Please design the plate that carries a lens cell up and down in an optic mount, ±2.8 mm at most along y. Datum: beam at x=y=0, h forward.

- Guide blocks 8 wide, 11.3 long, front faces h 7.5, at (17.5,14.5) and (−17.5,−14.5), M1.6 threads 3.5 apart along y.
- Their fixed rails, 3 wide, top at h 6.1, span y 3–23 at x 17.5, and opposite.
- The cell has an M30x0.75 thread; its flange seats at h 11, and its Ø30 tail reaches back to h −4.5.
- A screw pushes down with 6.3 N at x 10.5, h 0, on a hard pad: stem Ø2.95x2, seat y 16.2.
- A Ø1.9 spring pushes up at x 19.6, h 8.4, ending at y −2.5.

Fixed walls: y ±19 between x ±9; (9,−19) to (15.5,−12.5), then along y −12.5, and opposite; x ±21.7. A floor lies at h 4.1, open at x 7–14, y 5.5–20.6, and round the cell's tail in an upright slot 30.6 wide and 36.2 high. Indoor use; 150 a year.

The screw pushes at h 0, but the floor and the cell's tail leave no room there except one window. So the carriage is a 6.5 mm plate, h 4.5 to 11, with a 6 mm wide lug that reaches back through the window to h −3.5. The lug's slanted side clears the tail by 0.4 mm. A Ø3 hole, 2.3 mm deep, takes the pad's stem.

I mill it from C360 brass without coating: the block seats keep their size, and the fine M30 x 0.75 thread can be cut in the same piece.

The end faces at y ±16.2 leave 2.8 mm to the walls. That makes the ring round the thread only 1.2 mm thick at top and bottom, which I accept because the load is 6.3 N. Beside the rail channels and at the loose seat's corner it thins to 0.7 mm, but only behind h 7.5; in front of that the plate is solid there. Two corners are cut back to pass the slanting walls.

One block seat locates; the other has 0.2 mm to spare. Channels clear the rails by 0.3 mm. The spring sits in a Ø2.1 well, 6.8 mm deep.

The part in FreeCAD (millimetres):

```python
"""Carriage. Z is the brief's h, but names with Z_ belong to the guides along y.

It sits on their two blocks; its lug reaches back to the screw's line at h 0.
"""

import math

import FreeCAD as App
import Part
from FreeCAD import Vector

STROKE = 2.8
PUSH_OFFSET = 10.5  # of the screw's line from the beam
M16 = 1.6
CLEAR = {M16: 1.8}
COUNTERBORE = {M16: 3.3}  # ISO 4762 heads
EDGE, POCKET_R = 0.3, 1.6
ROOM, ROOM_R = 24.5, 2.6  # where the open block seats end, beyond the part; radius of the inside corners by the ears
RAIL_WIDTH = 3
RAIL_T = 2.6
RAIL_L = 20
BLOCK_WIDTH = 8
BLOCK_L = 11.3
BLOCK_PITCH = 3.5
GUIDE_T = 4
RAIL_AT, BLOCK_AT = 13, 14.5  # along the travel, from the beam
Z_GUIDE_AT = 17.5
Z_RAIL_H = 3.5
BLOCK_FLOATS = (0, 0.2)  # the first block of a pair bears on a shoulder; the second lines itself up before it is tightened
GUIDE_SCREW_L = 2.5
BLOCK_BITE = 1  # the screws end inside the block's thread, clear of the rail, and take 0.1 N m
Z_BLOCK_SCREW_H = Z_RAIL_H + GUIDE_T - BLOCK_BITE + GUIDE_SCREW_L
CARRIAGE_X, CARRIAGE_Y, CARRIAGE_WAIST, CARRIAGE_STEP_Y, CARRIAGE_EAR = 21.4, 16.2, 15, -9.3, (12.5, 19.5)
CARRIAGE_BACK_H, CARRIAGE_FRONT_H = 4.5, 11
RUNNING_GAP = 0.3
LUG_W, LUG_H, LUG_LOW_Y = 6, -3.5, 8.3
PAD_HOLE_D = 3
PAD_HOLE_DEPTH = 2.3
SPRING_WELL_D = 2.1
LIFT_AT, LIFT_H, LIFT_FLOOR = 19.6, 8.4, 2.5
TAIL_THREAD = 30


def rectangle(x0, y0, x1, y1, r):
    return [(x0, y0, r), (x1, y0, r), (x1, y1, r), (x0, y1, r)]


def opposite(points):
    """The same points or corners, turned half round the beam."""
    return [(-x, -y, *rest) for x, y, *rest in points]


def twofold(half):
    return half + opposite(half)


def both_guides(pocket):
    """The pocket of a pair's first block, and that of its second in the opposite corner."""
    return [pocket(BLOCK_FLOATS[0]), opposite(pocket(BLOCK_FLOATS[1]))]


Z_RAIL_WAY = rectangle(Z_GUIDE_AT - RAIL_WIDTH / 2 - RUNNING_GAP, RAIL_AT - RAIL_L / 2 - STROKE - 1,
                       Z_GUIDE_AT + RAIL_WIDTH / 2 + RUNNING_GAP, RAIL_AT, POCKET_R)
Z_BLOCK_SEATS = both_guides(lambda play: rectangle(Z_GUIDE_AT - BLOCK_WIDTH / 2 - play, BLOCK_AT - BLOCK_L / 2 - POCKET_R,
                                                   ROOM, ROOM, POCKET_R))
Z_BLOCKS = twofold([(Z_GUIDE_AT, BLOCK_AT)])
CARRIAGE_OUTLINE = twofold([(CARRIAGE_WAIST - CARRIAGE_Y - CARRIAGE_STEP_Y, -CARRIAGE_Y, 6), (CARRIAGE_WAIST, CARRIAGE_STEP_Y, 3.1),
                            (CARRIAGE_X, CARRIAGE_STEP_Y, 0.5), (CARRIAGE_X, CARRIAGE_EAR[1], 0.5), (*CARRIAGE_EAR, 0.5),
                            (CARRIAGE_EAR[0], CARRIAGE_Y, ROOM_R)])
LUG_OUTLINE = [(PUSH_OFFSET - LUG_W / 2, LUG_LOW_Y + LUG_W, 0.5), (PUSH_OFFSET + LUG_W / 2, LUG_LOW_Y, 0.5),
               (PUSH_OFFSET + LUG_W / 2, CARRIAGE_Y, 0), (PUSH_OFFSET - LUG_W / 2, CARRIAGE_Y, 0)]


def outline(corners, h):
    """The face of an outline, at height h."""
    points = [Vector(x, y, h) for x, y, r in corners]
    bends = []
    for i, (x, y, r) in enumerate(corners):
        point = points[i]
        before = (point - points[i - 1]).normalize()
        after = (points[(i + 1) % len(points)] - point).normalize()
        half_turn = before.getAngle(after) / 2
        reach = r * math.tan(half_turn)
        inward = (after - before).normalize()
        middle = point + inward * (r / math.cos(half_turn) - r)
        bends.append((point - before * reach, middle, point + after * reach, r))
    edges = []
    for i, (start, middle, end, r) in enumerate(bends):
        if r:
            edges.append(Part.Arc(start, middle, end).toShape())
        edges.append(Part.makeLine(end, bends[(i + 1) % len(bends)][0]))
    return Part.Face(Part.Wire(edges))


def slot(x, y, h, pitch, width):
    """The face of a slot along y, at height h."""
    r, low, high = width / 2, y - pitch / 2, y + pitch / 2
    return Part.Face(Part.Wire([
        Part.makeLine(Vector(x + r, low, h), Vector(x + r, high, h)),
        Part.Arc(Vector(x + r, high, h), Vector(x, high + r, h), Vector(x - r, high, h)).toShape(),
        Part.makeLine(Vector(x - r, high, h), Vector(x - r, low, h)),
        Part.Arc(Vector(x - r, low, h), Vector(x, low - r, h), Vector(x + r, low, h)).toShape(),
    ]))


def through(x, y, d):
    """A bore along z through the whole part, as a solid to subtract."""
    return Part.makeCylinder(d / 2, CARRIAGE_FRONT_H - LUG_H + 2, Vector(x, y, LUG_H - 1))


def lead_in(d, point, way):
    """The chamfer at the mouth of a bore that runs that way, as a solid to subtract there."""
    return Part.makeCone(d / 2 + EDGE, d / 2, EDGE, point, way)


height = CARRIAGE_FRONT_H - CARRIAGE_BACK_H
up, down = Vector(0, 0, height), Vector(0, 0, -height)

carriage = outline(CARRIAGE_OUTLINE, CARRIAGE_BACK_H).extrude(up)
for seat in Z_BLOCK_SEATS:
    carriage = carriage.cut(outline(seat, Z_RAIL_H + GUIDE_T).extrude(down))
for channel in (Z_RAIL_WAY, opposite(Z_RAIL_WAY)):
    carriage = carriage.cut(outline(channel, Z_RAIL_H + RAIL_T + RUNNING_GAP).extrude(down))
lug = outline(LUG_OUTLINE, LUG_H).extrude(Vector(0, 0, CARRIAGE_BACK_H - LUG_H))
carriage = carriage.fuse(lug).removeSplitter()
carriage = carriage.cut(through(0, 0, TAIL_THREAD))

for x, y in Z_BLOCKS:
    carriage = carriage.cut(slot(x, y, Z_BLOCK_SCREW_H, BLOCK_PITCH, COUNTERBORE[M16]).extrude(up))
    for screw_y in (y - BLOCK_PITCH / 2, y + BLOCK_PITCH / 2):
        carriage = carriage.cut(through(x, screw_y, CLEAR[M16]))

for d, depth, point, way in (
    (SPRING_WELL_D, -CARRIAGE_STEP_Y - LIFT_FLOOR, Vector(LIFT_AT, CARRIAGE_STEP_Y, LIFT_H), Vector(0, 1, 0)),
    (PAD_HOLE_D, PAD_HOLE_DEPTH, Vector(PUSH_OFFSET, CARRIAGE_Y, 0), Vector(0, -1, 0)),
):
    carriage = carriage.cut(Part.makeCylinder(d / 2, depth, point, way))
    carriage = carriage.cut(lead_in(d, point, way))

result = carriage.removeSplitter()
Part.show(result)
```
